Design the lifting point for a 7 t machine module. Four of them stand on top of two square beams that run across the module. The points are 2,700 mm apart lengthwise and 1,400 mm across. Each beam is 160 mm wide with 15 mm corner radii, so 130 mm of its top is flat. Two bolted-on foam floats, 1,280 mm wide and 1,160 mm high, stand between the front two points: one over the beam, the other from 90 mm behind its centreline.

A 6.5 t shackle goes through each: pin 24 mm, jaw 36 mm, eyes 54 mm across. The sling legs rise at 60° towards the middle. Assume that only two opposite legs carry. The module is lifted outdoors, and works under water between lifts. We need four a year.

Two legs share 69 kN, so one pulls 34.3 / sin 60° = 40 kN. Most of its sideways part runs lengthwise, so the plate stands in that direction and is bent mainly on edge.

The front legs have no free way with the floats on. Where such a leg has come 60 mm inwards, it is only 300 mm above the beam and meets the side of the rear float. The front float leaves the shackle just 18 mm. So both floats come off before the module is lifted, and the rear float's two rearmost rods are screwed out as well. Those rods stand 1,200 mm above the beam, 600 mm behind the front points and 280 mm further in. Left there, their tips would be within 30 mm of the legs' centrelines, too close for a loaded sling.

The rear legs come as close to the power unit, a steel box 980 mm wide that stands between the rear two points and reaches 770 mm above the beam. At its top edge their centrelines are only about 25 mm from its side. The box stays on, so each rear leg wears a protective sleeve where it passes that edge.

It is laser-cut from 25 mm S355, which leaves 11 mm of play in the jaw. The hole is 27 mm in an eye of 40 mm radius. Beside it remain (80 − 27) × 25 = 1,325 mm², at 30 MPa.

The foot uses the full 130 mm of flat, so the two long welds stay off the corner radii. The short ones across its ends run onto them, and have a slight gap to fill. The hole sits 70 mm up, which keeps the shackle's eyes 43 mm above the beam. The crosswise 9 kN at that height bends the foot about its weak axis by 47 MPa, the largest single part of the stress there.

CAD program (CadQuery, mm):

```python
"""Frame lug, drawn lying down: y is the height above the beam, and z runs through the plate."""

from math import cos, radians, sin
import cadquery as cq

THICK_T = 25
EYE_R = 40
EYE_HOLE = 27
FRAME_EYE_Z = 70
SQUARE = 160
SQUARE_R = 15


def polar_point(radius, angle, centre=(0, 0)):
    return centre[0] + radius * cos(radians(angle)), centre[1] + radius * sin(radians(angle))


half = SQUARE / 2 - SQUARE_R
right = [(half, 0), (half, 15), polar_point(EYE_R, 25, (0, FRAME_EYE_Z))]

result = (
    cq.Workplane("XY")
    .polyline([*right, *[(-x, z) for x, z in reversed(right)]])
    .close()
    .extrude(THICK_T)
    .union(cq.Workplane("XY").center(0, FRAME_EYE_Z).circle(EYE_R).extrude(THICK_T))
    .cut(cq.Workplane("XY").center(0, FRAME_EYE_Z).circle(EYE_HOLE / 2).extrude(THICK_T))
)
```
